Inside a thermal camera's front, a germanium disc of 50 x 8 is cemented against a lip. Something must back it up from behind, so that a water jet or a knock from outside cannot push it in. Internal pressure goes to the lip, not to this part.

All sizes are round the optical axis. A rubber gasket, 43 inside, 50 outside and 1.2 thick, lies on the disc's back. The surrounding face is 1.0 behind the disc and has four M3 threads, evenly spaced on a 62 circle. A skirt of 74 bore surrounds it. The lens, 40 in diameter, comes up level with that face.

An IP66 jet pushes with about 23 N. The space is sealed and dry, and we need 60 a year.

A plain flat ring does this. Its 43 bore matches the gasket and leaves 1.5 round the lens, which has to pass through it. The outside is 70, which gives 2.3 of metal beyond the screw holes and 2 to the skirt, so it drops in without tools.

It lands on the face, not on the rubber. The gasket is therefore always squeezed from 1.2 to 1.0, however hard the four M3 screws are tightened, and the brittle germanium is never clamped metal to metal.

Against 23 N nearly any thickness would hold. I use 3.04 mm sheet in 5052, which stays flat between screws 44 mm apart. It is laser-cut with its 3.4 holes and tumbled, because a burr could cut the gasket. Sealed inside, it needs no paint.

The model, in CadQuery:

```python
"""Window ring."""

import cadquery as cq

LEDGE = 3.04
CLEAR = {2.5: 2.9, 3: 3.4, 4: 4.5, 5: 5.5, 6: 6.6, 8: 9, 10: 11, 12: 13.5}

WINDOW_RING = (43, 70)

bore, outside = WINDOW_RING

result = (
    cq.Workplane("XY")
    .circle(outside / 2)
    .circle(bore / 2)
    .extrude(LEDGE)
    .cut(
        cq.Workplane("XY")
        .polarArray(62 / 2, 45, 360, 4)
        .circle(CLEAR[3] / 2)
        .extrude(LEDGE)
    )
)
```
